- Swinging wrist body of a welding robot. Datum: where the bend axis (across) meets the flange axis (forward).
- It swings between fork cheeks at ±39.5 mm; the fork's root is 94 mm from the bend axis.
- Right: output gear with a 36 mm spigot seated 34.5 mm out, nine M4 screws and a 4 mm pin on a 28 mm circle, in grease. 29 N m peak. A 40 mm sleeve on the gear's hub ends 37.1 mm out.
- Left: hollow pivot, 31.09 mm across and 5 mm long, shoulder 36 mm out. Motor leads come through it.
- Front, at 32 mm: a tool-drive cartridge on four M5 screws, 31 mm to each side, 43 mm below and 37 mm above the axis, with two 4 mm pins 18 mm to each side and 38 mm above.
- The cartridge's motor reaches back 103 mm; its flange is 60 mm square and, with its screw heads, 10 mm deep.
- 6 kg tool load, spatter. 2,000 a year.

This is a cup with one open end, so it draws straight off a metal core: gravity die-cast A356-T6, mouth up. It is 76 mm wide at the mouth, 1.5 mm clear of each cheek. The back lies 81 mm behind the axis with rounded edges, so its corner swings at about 93 mm, inside the fork's 94.

Most walls are 5 to 7.5 mm. The upper one is 12.4 mm at the mouth, as two cartridge screws and both pins sit in it.

The gear's M4 threads need more depth than a wall gives, so a thick pad stands behind them. A thick spot behind thin walls would freeze last and turn porous. I run the pad from the floor right up to the rim, where a riser feeds it, and then mill its top 12 mm away to make room for the motor's flange. The pin's hole is blind, because grease would otherwise reach the motor. The nine screw holes do break through the pad, so the screws go in with threadlocker, which seals their threads.

On the left a plain 31 mm bore grips the pivot by its press fit.

The part in CadQuery (millimetres):

```python
"""Wrist housing."""

import math
import cadquery as cq


def polar(r, angle, centre=(0, 0)):
    return centre[0] + r * math.cos(math.radians(angle)), centre[1] + r * math.sin(math.radians(angle))


def bolt_circle(d, count, start=0, centre=(0, 0)):
    return [polar(d / 2, start + 360 * k / count, centre) for k in range(count)]


def grid(us, vs):
    return [(u, v) for u in us for v in vs]


def oblong(u0, u1, v0, v1):
    return [(u0, v0), (u1, v0), (u1, v1), (u0, v1)]


LEAD_IN = 0.5
PITCH = {4: 0.7, 5: 0.8}
NOTCH = 3
DRILL_POINT = 140
J5_PIN, *J5_BOLTS = bolt_circle(28, 10)
WRIST_HALF, WRIST_BACK = 38, -81
ADAPTER_BACK = 32
WRIST_MOUTH = oblong(-WRIST_HALF, WRIST_HALF, -50, 44)
WRIST_ROOM = [(-31, -33), (-21, -44), (21, -44), (31, -33), (31, 31), (-31, 31)]
WRIST_PAD, FLANGE_ROOM = 24, 12  # inner face of the pad behind the final gear; depth of the room for the J6 motor's flange
WRIST_SEAT = 34.5
SLEEVE_STOP = 37
J5_PILOT_D = 36
PIVOT_SEAT = -36
PIVOT_D = 31
CARTRIDGE_BOLTS, CARTRIDGE_DOWELS = grid((-31, 31), (-43, 37)), [(-18, 38), (18, 38)]


def outline(points, r):
    return cq.Sketch().polygon(points + points[:1]).vertices().fillet(r)


def cone(drill):
    """Length of the drill's point."""
    return drill / 2 / math.tan(math.radians(DRILL_POINT / 2))


def blind_hole(d, depth, drill, drilled):
    """A hole down from the origin along -Y; it ends in its drill's point."""
    r, core = d / 2, drill / 2
    return (
        cq.Workplane("XY")
        .polyline([(0, 0), (r, 0), (r, -depth), (core, -depth), (core, -drilled), (0, -drilled - cone(drill))])
        .close()
        .revolve(360, (0, 0), (0, 1))
    )


WRIST_FACE = ADAPTER_BACK  # the J6 cartridge seats metal on metal

# Casting
front = WRIST_FACE + 1.5
back = outline(oblong(1.5 - WRIST_HALF, WRIST_HALF - 1.5, -48, 38), 6)
housing = (
    cq.Workplane("XZ", origin=(0, front, 0))
    .placeSketch(outline(WRIST_MOUTH, 6), back.moved(cq.Location((0, 0, front - WRIST_BACK))))
    .loft(ruled=True)
    .faces("<Y")
    .edges()
    .fillet(4)
)
room = (
    cq.Workplane("XZ", origin=(0, front, 0))
    .placeSketch(outline(WRIST_ROOM, 6))
    .extrude(front - WRIST_BACK - 5, taper=1)
    .faces("<Y")
    .edges()
    .fillet(3)
)
# The pad behind the final gear's screws and its pin's blind hole runs up to the rim, where a riser feeds it
pad = (
    cq.Workplane("ZX", origin=(0, WRIST_BACK + 4, 0))
    .polyline([(19, WRIST_PAD), (30, 35), (-30, 35), (-19, WRIST_PAD)])
    .close()
    .extrude(front - WRIST_BACK - 4, taper=1)
)
housing = housing.cut(room).union(pad)

# Cartridge face
housing = housing.cut(cq.Workplane("XZ", origin=(0, WRIST_FACE + 2, 0)).rect(90, 110).extrude(2))

# Room for the motor's flange
housing = housing.cut(
    cq.Workplane("XZ", origin=(0, WRIST_FACE, 0))
    .placeSketch(outline(oblong(-31.5, 31.5, -31.5, 31.5), 3))
    .extrude(FLANGE_ROOM)
)

# Cartridge screws
screw_hole = blind_hole(5, 12, 4.2, 12 + 2 * PITCH[5])
for x, z in CARTRIDGE_BOLTS:
    housing = housing.cut(screw_hole.translate((x, WRIST_FACE, z)))

# Dowels
dowel_hole = blind_hole(4, 5, 3.8, 6)
for x, z in CARTRIDGE_DOWELS:
    housing = housing.cut(dowel_hole.translate((x, WRIST_FACE, z)))

# Stop of the sleeve and final gear seat
pilot = J5_PILOT_D / 2
housing = housing.cut(
    cq.Workplane("XY")
    .polyline([
        (WRIST_HALF, 0),
        (WRIST_HALF, 21),
        (SLEEVE_STOP, 21),
        (SLEEVE_STOP, pilot + LEAD_IN),
        (SLEEVE_STOP - LEAD_IN, pilot),
        (WRIST_SEAT, pilot),
        (WRIST_SEAT, 0),
    ])
    .close()
    .revolve(360, (0, 0), (1, 0))
)

# Final gear screws
housing = housing.cut(
    cq.Workplane("YZ", origin=(WRIST_SEAT - 10, 0, 0)).pushPoints(J5_BOLTS).circle(2).extrude(10)
)

# Final gear pin
pin = J5_PIN[0]
housing = housing.cut(
    cq.Workplane("XY")
    .polyline([
        (WRIST_SEAT, pin),
        (WRIST_SEAT, pin + 2),
        (WRIST_SEAT - 5.5, pin + 2),
        (WRIST_SEAT - 5.5 - cone(4), pin),
    ])
    .close()
    .revolve(360, (0, pin), (1, pin))
)  # blind: the hollow pin lies open to the grease

# Witness notch. Each axis has one on both of its links; at its zero a gauge blade drops into the pair
housing = housing.cut(
    cq.Workplane("YZ", origin=(-WRIST_HALF, 0, 0)).center(0, -41.5).slot2D(9 + NOTCH, NOTCH, 90).extrude(2)
)

# Pivot shoulder and pivot seat
pivot = PIVOT_D / 2
housing = housing.cut(
    cq.Workplane("XY")
    .polyline([
        (-WRIST_HALF, 0),
        (-WRIST_HALF, 19),
        (PIVOT_SEAT, 19),
        (PIVOT_SEAT, pivot + LEAD_IN),
        (PIVOT_SEAT + LEAD_IN, pivot),
        (-29, pivot),
        (-29, 0),
    ])
    .close()
    .revolve(360, (0, 0), (1, 0))
)

result = housing
```
